Two toothed aluminium jaws swing on upright pivots, 11.6 mm either side of this rack's axis, and the rack drives both by sliding 8.4 mm. Take the line through the pivots as datum. The jaws are 7.5 mm thick. Their teeth are module 1.25, 13 to a whole wheel, with 25 degree flanks, a profile shift of 0.5 and 0.2 mm of extra thickness. Each has three. With the jaws shut, the first is centred 1.4 mm behind the datum and the others follow at 3.93 mm. The jaws must drop onto the rack from above. When shut, it draws back into an 11 mm bore that begins 14 mm behind the datum. A rod pulls it with up to 2.4 kN through an M6 x 0.75 stud, and a 2 mm cross pin keeps rod and rack square. The stud ends in a 5 mm dog, 3.5 mm long, with an upright slot for that pin, 2.1 mm wide and 3 mm deep. With the jaws shut, the dog's tip is 11.7 mm behind the datum and the stud's shoulder 22.9 mm. It runs greased in sea water; 1,000 a year.

The 11 mm bore suggests a round rack, so I turn it at 10.4 mm and cut teeth on both sides. The gaps run straight from top to bottom, which lets the jaws drop on. Above and below the jaws they widen at 30 degrees to lead the teeth in.

There are three gaps a side for three teeth, so a jaw that is one tooth out cannot seat. As the jaws' aluminium teeth are thickened by 0.2 mm, mine are thinner by the same amount, and steel can afford it. I take 420 stainless, hardened to 48 HRC after machining, since the flanks see high contact pressure. Salt water pits this steel where the grease is gone, so it is tempered low, near 200 °C, which keeps the most of its resistance, and it needs rinsing and fresh grease after use.

Between opposite gaps a web 2.6 mm thick remains. Over about 10 mm of height, less the corners that the lead-ins take off, it has 24.5 mm², and 2.4 kN gives some 98 MPa. The nose works harder: with the jaws shut it alone pushes their teeth, with 1.2 kN a side on a lever of 2.2 mm. Its root is 2.5 mm thick, so over the jaws' 7.5 mm it bends at some 340 MPa, about a quarter of the 1,300 MPa at which this steel yields. The nose is rounded at 2.5 mm. At 24 mm the rack is long enough for the teeth, the cross-pin hole behind them and 7.5 mm of thread at the rear.

CAD program (CadQuery, mm):

```python
"""Rack, built upright on its nose: z runs rearward from there, and the jaws' pivots are parallel to y. With the jaws shut, the line through the pivots is at z = 1.5."""

from math import cos, pi, radians, tan
import cadquery as cq

M6_FINE = (6, 0.75, 5.25, 6.2)
CARBIDE_POINT = 140
LEAD_IN = 0.3
PIVOT_X = 11.6
MODULE = 1.25
SECTOR_TEETH = 13  # of a whole wheel
PRESSURE_ANGLE = 25
SHIFT = 0.5  # of the profile: flatter flanks, which meet the round rack where it is as high as the jaw is thick
BACKLASH = 0.08  # off each of the two
TOOTH_BIAS = 0.2  # added to the aluminium teeth and taken off the steel ones
TEETH = 3  # on a jaw, and as many gaps in the rack: a jaw that is a tooth out does not go on
FIRST_TOOTH = -100  # degrees
TOOTH_PITCH = pi * MODULE
PITCH_R = MODULE * SECTOR_TEETH / 2
RACK_D = 10.4
RACK_L = 24
RACK_DATUM_X = PIVOT_X - PITCH_R - SHIFT * MODULE
RACK_TIP_X = 3.8
RACK_FLAT = (15.5, 3)  # where the flats over the teeth end, and the cutter that leaves them
RACK_BEVEL = (3.8, 30)  # above and below the jaws the gaps widen, to lead the teeth in
RACK_NOSE = 1.5
RACK_NOSE_R = 2.5
RACK_FIRST_GAP = RACK_NOSE + PITCH_R * radians(-90 - FIRST_TOOTH)
RACK_SOCKET = (1, 8.5, 11.2)  # depths of its plain mouth, its M6 x 0.75 and its drilled hole
CROSS_PIN = (2, 10)  # lies in the rod's slot and only keeps the rack square; the thread carries the pull
CROSS_PIN_Z = 14.3  # from the rack's nose


def half_section(points):
    """The sketch of a turned piece, from its (radius, z) corners."""
    return cq.Workplane("XZ").polyline(points).close()


def mouth(d, z, way):
    """The lead-in of a bore that opens at z and runs on along way."""
    return [(d / 2 + LEAD_IN, z), (d / 2, z + way * LEAD_IN)]


def pin_outline(d, start, end, edge=LEAD_IN):
    """A plain round with both ends chamfered."""
    return [(d / 2 - edge, start), (d / 2, start + edge), (d / 2, end - edge), (d / 2 - edge, end)]


def tapped_socket(thread, end, plain, tapped, drilled):
    """Down from the face at end: a plain mouth for the stud's run-out, the thread, and the drilled hole beyond it."""
    d, _, core, clear = thread
    return [*mouth(clear, end, -1), (clear / 2, end - plain), (d / 2, end - plain), (d / 2, end - tapped), (core / 2, end - tapped), (core / 2, end - drilled)]


def rack_outline():
    return [(RACK_D / 2, 0), *pin_outline(RACK_D, 0, RACK_L)[2:]]


def rack_socket():
    return tapped_socket(M6_FINE, RACK_L, *RACK_SOCKET)


def rack_drill_point():
    return RACK_L - RACK_SOCKET[2] - M6_FINE[2] / 2 / tan(radians(CARBIDE_POINT / 2))


def rack_gap(k, top, widen=0):
    """The corners (x, z) of one gap on the rack's right side, from top down to its root and up again, with every side moved out by widen."""
    middle, slope = RACK_FIRST_GAP + k * TOOTH_PITCH, tan(radians(PRESSURE_ANGLE))
    half = TOOTH_PITCH / 4 + (BACKLASH + TOOTH_BIAS) / 2 + widen / cos(radians(PRESSURE_ANGLE))
    flank = [(x, half + (x - RACK_DATUM_X) * slope) for x in (top + widen, RACK_DATUM_X - 1.25 * MODULE - widen)]
    return [*[(x, middle - w) for x, w in flank], *[(x, middle + w) for x, w in flank[::-1]]]


def rack_gap_cutter(k):
    """One gap across the rack, with the lead-in at both its ends."""
    start, angle = RACK_BEVEL
    length = RACK_D / 2 - start + 0.2
    gap = rack_gap(k, RACK_D / 2)
    bevel = (
        cq.Workplane("XZ", origin=(0, -start, 0))
        .polyline(gap)
        .close()
        .workplane(offset=length)
        .polyline(rack_gap(k, RACK_D / 2, length * tan(radians(angle))))
        .close()
        .loft()
    )
    return (
        cq.Workplane("XZ")
        .polyline(gap)
        .close()
        .extrude(start, both=True)
        .union(bevel)
        .union(bevel.mirror("XZ"))
    )


end, cutter = RACK_FLAT
rack = (
    half_section([(0, 0), *rack_outline(), *rack_socket(), (0, rack_drill_point())])
    .revolve(360, (0, 0, 0), (0, 1, 0))
    .faces("<Z")
    .edges()
    .fillet(RACK_NOSE_R)
)
flats = (
    cq.Workplane("XZ")
    .pushPoints([(side * (RACK_TIP_X + cutter / 2), (RACK_FIRST_GAP + end - cutter / 2) / 2) for side in (1, -1)])
    .slot2D(end + cutter / 2 - RACK_FIRST_GAP, cutter, 90)
    .extrude(RACK_D, both=True)
)
rack = rack.cut(flats)
for k in range(TEETH):
    gap_cutter = rack_gap_cutter(k)
    rack = rack.cut(gap_cutter).cut(gap_cutter.rotate((0, 0, 0), (0, 0, 1), 180))
cross_hole = cq.Workplane("XZ", origin=(0, 0, CROSS_PIN_Z)).circle(CROSS_PIN[0] / 2).extrude(RACK_D, both=True)
rack = rack.cut(cross_hole)

result = rack
```
